Each of five smaller drawers in a 400 V switchboard carries a bought moulded-case breaker, lying on its side. This part holds the breaker above the drawer's floor.

- The floor is 1.5 mm steel sheet. The breaker's centre line lies 87.5 mm above its top face.
- The breaker is 161 mm wide, 105 mm high and 86 mm deep, weighs 2.5 kg and has a flat back.
- Its two 5.4 mm fixing holes lie 55 mm left of and 17.5 mm below the centre, and 55 mm right of and 17.5 mm above it. Screw heads bear 30 mm ahead of the back.
- Switching puts up to 8 N·m about the centre line, by a crank pin 25 mm from it. The pin pushes 168 mm ahead of the breaker's back, up or down as well as sideways.
- Nothing may be wider than the case, as live copper passes both its ends, or higher, as the drawer slides out under a lip. Behind it, 100 mm are free.
- A breaker must be changed from the front, as a wall closes the drawer behind.
- Indoors, room up to 40 °C.
- 1,000 a year.

The breaker has to stand clear of a thin floor and be held against 8 N·m from its handle. I fold the bridge from one laser-cut blank of 2 mm galvanised steel, so face, sides and feet need no joints between them.

The face is 150 mm wide and 135 mm high. That keeps it 5.5 mm inside the case at each end, away from the copper, and 5 mm below its top.

The front foot is a 25 mm flange that lies on the floor for welding. It points back, where there is room. The sides are flanges too, and reach 90 mm back, which leaves 10 mm free behind them. They stiffen the face, which as a flat sheet would flex under the breaker.

The fixing holes are 3.8 mm, for 4.8 mm tapping screws driven from the front. Nobody has to hold a nut behind the plate. The screws are √(110² + 35²) = 115 mm apart, so the torque puts 8 / 0.115 = 70 N on each. The crank pin's push of 8 / 0.025 = 320 N adds 160 N.

That push acts 168 mm ahead of the face, so up or down it also tips the breaker, with up to 320 × 0.168 = 54 N·m. Upward, it turns the case on the face's top edge and pulls the lower screw, 65 mm beneath, with up to 54 / 0.065 = 830 N. If the front foot took all the tipping, its bend, 142 mm wide and 2 mm thick, would see 54,000 / 95 = 570 MPa, about twice the steel's yield. So each side stands on the floor too, on a 20 mm foot turned inward behind the front one. Its 16 mm of flat leave room for spot welds. In the blank, all three feet lie on one line and are folded in one stroke.

Pushed up, the bridge turns on the sides' rear ends, 258 mm behind the pin. The front foot's welds, 75 mm ahead of these ends, are pulled with 320 × 258 / 75 = 1,100 N. They lie 14 mm from the middle of the face's sheet, so the foot's bend sees 1,100 × 14 / 95 = 160 MPa. Pushed down, the bridge turns on the front foot's bend, 172 mm behind the pin. The side feet, 63 mm long and with their middles 54 mm further back, are pulled with 320 × 172 / 54 = 1,020 N, or 510 N each. With the welds 11 mm from the middle of the side's sheet, their bends see 510 × 11 / 42 = 130 MPa. Spread along the feet, the welds thus keep all the bends to little more than half the yield. The screws' threads in the face and the 1.5 mm floor under the feet must still be tried at 8 N·m.

The model, in CadQuery:

```python
"""Bridge 250 A. The upright plate that carries the breaker.

Drawn with y up and z toward the front. The floor's top face is at y = 8.5;
the breaker's centre line is at x = 245, y = 96, and its back lies on z = 0.
"""

import math
import cadquery as cq

Z = cq.Vector(0, 0, 1)
SHEET, THIN = 2, 1.5
SHELF_TOP = 5
PILOT = 3.8
SHAFT_X = 245
BASE_Z = SHELF_TOP + SHEET
DECK_Z = BASE_Z + THIN
BRIDGE_LEG = 25
BRIDGE_SIDE, SIDE_FOOT = 90, 20
FRAME_Z, FRAME_W = 96, 105
PITCH, FIXING = 35, 55


def flange(start, end, height, t, outer, up=Z):
    """A square bend of that outer radius with its leg, on the edge from start to end of a flat that lies to its left, seen from up."""
    run = cq.Vector(*end) - cq.Vector(*start)
    inner = outer - t
    s = math.sqrt(0.5)
    return (
        cq.Workplane(cq.Plane(origin=start, xDir=run.cross(up), normal=run))
        .moveTo(0, 0)
        .threePointArc((outer * s, outer - outer * s), (outer, outer))
        .lineTo(outer, height)
        .lineTo(inner, height)
        .lineTo(inner, outer)
        .threePointArc((inner * s, outer - inner * s), (0, t))
        .close()
        .extrude(run.Length)
    )


half = FIXING + 20
outer = 2 * SHEET
x0, x1 = SHAFT_X - half + outer, SHAFT_X + half - outer
y0, y1 = DECK_Z + outer, FRAME_Z + FRAME_W / 2 - 5

part = (
    cq.Workplane("XY")
    .box(x1 - x0, y1 - y0, SHEET, centered=False)
    .translate((x0, y0, -SHEET))
)
corners = [(x0, y1, 0), (x0, y0, 0), (x1, y0, 0), (x1, y1, 0)]
for start, end, height in zip(corners, corners[1:], (BRIDGE_SIDE, BRIDGE_LEG, BRIDGE_SIDE)):
    part = part.union(flange(start, end, height, SHEET, outer))

# The sides' feet, turned inward behind the front one: they keep the breaker from tipping
front, back = -BRIDGE_LEG - SHEET, -BRIDGE_SIDE
for side, z0, z1 in ((-1, back, front), (1, front, back)):
    x = SHAFT_X + side * half
    part = part.union(flange((x, y0, z0), (x, y0, z1), SIDE_FOOT, SHEET, outer, cq.Vector(side, 0, 0)))

breaker_fixings = [(SHAFT_X + side * FIXING, FRAME_Z + side * PITCH / 2) for side in (-1, 1)]
result = part.pushPoints(breaker_fixings).hole(PILOT)
```
